- A clip on a hinged flap. The operator tucks the loose ends of the lease cords under it, and it must hold them.
- Datum: the flap's left edge and its hinge axis. The flap is 46 mm wide and reaches 66.5 mm above the axis.
- Two 2 mm rivets sit 20 and 26.5 mm from the edge, 11.5 mm above the axis.
- A packing under the clip's foot holds it 3 mm off the flap. The packing ends 15 mm above the axis.
- The cords are pinched under a round-headed 3 mm rivet, 18 mm from the edge and 53 mm up. Its head is 1.8 mm high.
- Cords are up to 1.6 mm thick.
- Opened by a finger many times a day, among lint and oil.
- Yearly need: 300.

Cords of any thickness up to 1.6 mm must be held, so the clip has to give by that much and come back. A tongue of 0.8 mm spring steel does this. It is laser cut, deburred all round, and has two bends.

The first bend, 1.9 degrees at 17 mm above the axis, brings the tongue 1.2 mm nearer the flap at the button. That leaves 1.8 mm, the height of the button's head, so the empty clip just touches.

A cord pushes the tongue away from the packing, so it bends from the rivets, 41.5 mm below the button. At 12.5 mm width the tongue gives about 4.6 N per mm, so a 1.6 mm cord is held with some 7.4 N. The two rivet holes leave 8.3 mm of the width, and the stress there is then 7.4 x 41.5 / 0.885 = 347 MPa, which is low for spring steel.

The tongue slants to the left to bring the button over its place. It runs 10 mm past the button, measured along the sheet, which leaves an end to lift. A flat end would lie only 1.5 mm off the flap, too little for a fingertip, and square laser-cut corners would be sharp. So the last 7 mm are turned up by 40 degrees, which opens the gap to 5 mm, the corners are rounded by 3 mm and the edges deburred. This second bend has the first one's radius of 5 mm. It begins 3 mm past the button's middle, just clear of the rivet's head, which reaches 2.6 mm.

The model, in CadQuery:

```python
"""Flap spring. The flap's left edge is at x = 17, its hinge axis at y = z = 0, and its face under the clip at y = 2."""

from math import cos, radians, sin, tan
import cadquery as cq

FLAP_RIVETS, FLAP_BUTTON, FLAP_SPRING_T = [(37, 11.5), (43.5, 11.5)], (35, 53), 0.8
FLAP_PACKING_Y, FLAP_KINK_Z, FLAP_KINK = (-1, 2), 17, 1.9  # the kink lays the button on the flap
FLAP_LIP, FLAP_LIP_CORNER = (39, 40, 3.5), 3  # the end for a finger: from the kink to its bend, the bend's angle, and the flat beyond


def polar(r, angle, about=(0, 0)):
    return about[0] + r * cos(radians(angle)), about[1] + r * sin(radians(angle))


def make_flap_spring():
    """A clip: its button presses on the flap and holds the ends of the lease cords."""
    t, (left, right) = FLAP_SPRING_T, (34, 46.5)
    kink = (FLAP_PACKING_Y[0] - t / 2, FLAP_KINK_Z)

    # the foot, bent at the kink with a radius of 5 on its middle line
    bend = 5
    centre = (kink[0] + bend, kink[1] - bend * tan(radians(FLAP_KINK / 2)))
    outer, inner = bend + t / 2, bend - t / 2
    end = polar(1, 90 - FLAP_KINK, kink)
    foot = (
        cq.Workplane("YZ", origin=(left, 0, 0))
        .moveTo(kink[0] - t / 2, 6)
        .lineTo(*polar(outer, 180, centre))
        .threePointArc(polar(outer, 180 - FLAP_KINK / 2, centre), polar(outer, 180 - FLAP_KINK, centre))
        .lineTo(*polar(t / 2, 180 - FLAP_KINK, end))
        .lineTo(*polar(-t / 2, 180 - FLAP_KINK, end))
        .lineTo(*polar(inner, 180 - FLAP_KINK, centre))
        .threePointArc(polar(inner, 180 - FLAP_KINK / 2, centre), polar(inner, 180, centre))
        .lineTo(kink[0] + t / 2, 6)
        .close()
        .extrude(right - left)
    )

    # the tongue, in the middle plane of the sheet above the kink
    reach, turn, flat = FLAP_LIP
    clip_plane = cq.Plane(
        origin=(0, *kink),
        xDir=(1, 0, 0),
        normal=(0, -cos(radians(FLAP_KINK)), sin(radians(FLAP_KINK))),
    )
    tongue = (
        cq.Workplane(clip_plane)
        .polyline([(left, 1), (right, 1), (right - 5.5, reach), (left - 5.5, reach)])
        .close()
        .moveTo(FLAP_BUTTON[0], FLAP_BUTTON[1] - FLAP_KINK_Z)
        .circle(3.1 / 2)
        .extrude(t / 2, both=True)
    )

    # the lip, turned away from the flap with the same radius; all edges are deburred
    low, high = -FLAP_KINK, turn - FLAP_KINK
    lip_centre = polar(bend, 180 + low, polar(reach, 90 + low, kink))
    tip = polar(flat, 90 + high, lip_centre)
    lip = (
        cq.Workplane("YZ", origin=(left - 5.5, 0, 0))
        .moveTo(*polar(outer, high, tip))
        .lineTo(*polar(outer, high, lip_centre))
        .threePointArc(polar(outer, (low + high) / 2, lip_centre), polar(outer, low, lip_centre))
        .lineTo(*polar(inner, low, lip_centre))
        .threePointArc(polar(inner, (low + high) / 2, lip_centre), polar(inner, high, lip_centre))
        .lineTo(*polar(inner, high, tip))
        .close()
        .extrude(right - left)
        .faces(">Z")
        .edges("#X")
        .fillet(FLAP_LIP_CORNER)
    )

    rivets = cq.Workplane("XZ").pushPoints(FLAP_RIVETS).circle(2.1 / 2).extrude(10, both=True)
    return foot.union(tongue).union(lip).cut(rivets)


result = make_flap_spring()
```
